Design the middle piece of a diffusion pump's jet stack. It forms the outside of the lowest ring jet and the inside of the next one up, and passes vapour upward.

- Datum: the top of the lower stage's crown, 110 mm across with an 80 mm hole. The part rests and centres on it.
- Lowest jet: the lower stage's body is 146 mm across, with its top at -20 mm and a 4 mm rounded edge. The throat round it must be 2.6 mm, firing downward.
- Next jet: the upper stage's skirt flares inside from 96 mm at +58.5 to 114 mm at +34. Throat 2.9 mm.
- The upper stage rests at +76. Its 38 mm tube passes down the centre.
- A drip shield with a 113.6 mm bore rests at +1.
- Casing bore: 180 mm. Leave at least 9 mm for gas.
- Silicone oil vapour up to 250 °C, in vacuum.
- 300 a year, taken out by hand for cleaning.

Both throats depend on where this piece sits, so seat, deck and skirt are spun as one part from 1 mm 304. There is nothing to adjust after cleaning.

A ledge rests on the lower crown, with 0.4 mm play a side. Play moves the lower throat by no more than about 0.4 mm. Below the ledge, the skirt flares inside from 148 to 158 mm. This gives the 2.6 mm throat and leaves 10 mm to the casing.

Above the ledge the wall is 94 mm across and ends in a deck with a rounded edge, 2.9 mm from the upper skirt. Fourteen 10 mm holes in the deck feed that jet. They open 14 x 78.5 = 1,100 mm², against π x 96 x 2.9 = 875 mm² in the throat, so the throat sets the flow.

The crown on the deck carries the upper stage. Its 38.8 mm hole centres the tube. Inside-face radii are 3 mm for spinning.

The model, in CadQuery:

```python
"""Middle stage. Here z = 0 is the underside of its own crown; the brief's datum, where the ledge rests, is at z = -75."""

import math

import cadquery as cq

SLIP = 0.4  # play of nested jet pieces, a side
SPIN_R = 3  # corner radius of a spun piece, in thicknesses
JET_T = 1
VAPOUR_D = 38
TUBE_SEAT = VAPOUR_D / 2 + SLIP
LOWER_NOZZLE_Z, MIDDLE_Z = 270, 346
LEDGE = LOWER_NOZZLE_Z + JET_T - MIDDLE_Z
LOWER_CROWN = 55 + SLIP
MIDDLE_STAGE = [(TUBE_SEAT, 0), (27, 0), (27, -20), (46, -20), (46, LEDGE), (LOWER_CROWN, LEDGE), (LOWER_CROWN, -84), (74.2, -92), (79, -113)]
MIDDLE_PORTS = (36.5, 14)
PORT_D = 10


def spun(profile, wall):
    radius = SPIN_R * wall
    points = [cq.Vector(*p) for p in profile]
    runs = [(b - a).normalized() for a, b in zip(points, points[1:])]
    normals = [cq.Vector(-d.y, d.x) for d in runs]

    # start, middle and end of each bend, on both faces of the sheet
    inner, outer = [], []
    for corner, d0, d1, n0, n1 in zip(points[1:-1], runs, runs[1:], normals, normals[1:]):
        setback = radius * math.tan(d0.getAngle(d1) / 2)
        to_centre = radius if d0.cross(d1).z > 0 else -radius
        n_mid = (n0 + n1).normalized()
        start = corner - d0 * setback
        end = corner + d1 * setback
        mid = start + n0 * to_centre - n_mid * to_centre
        inner.append((start, mid, end))
        outer.append((start + n0 * wall, mid + n_mid * wall, end + n1 * wall))

    section = cq.Workplane("XZ").moveTo(*profile[0])
    for start, mid, end in inner:
        section = section.lineTo(start.x, start.y).threePointArc(mid, end)
    rim = points[-1] + normals[-1] * wall
    section = section.lineTo(*profile[-1]).lineTo(rim.x, rim.y)
    for start, mid, end in reversed(outer):
        section = section.lineTo(end.x, end.y).threePointArc(mid, start)
    top = points[0] + normals[0] * wall
    return section.lineTo(top.x, top.y).close().revolve(360, (0, 0, 0), (0, 1, 0))


profile = MIDDLE_STAGE
port_circle_r, port_count = MIDDLE_PORTS

ports = (
    cq.Workplane("XY", origin=(0, 0, profile[2][1]))
    .polarArray(port_circle_r, 0, 360, port_count)
    .circle(PORT_D / 2)
    .extrude(2 * JET_T, both=True)
)

result = spun(profile, JET_T).cut(ports)
```
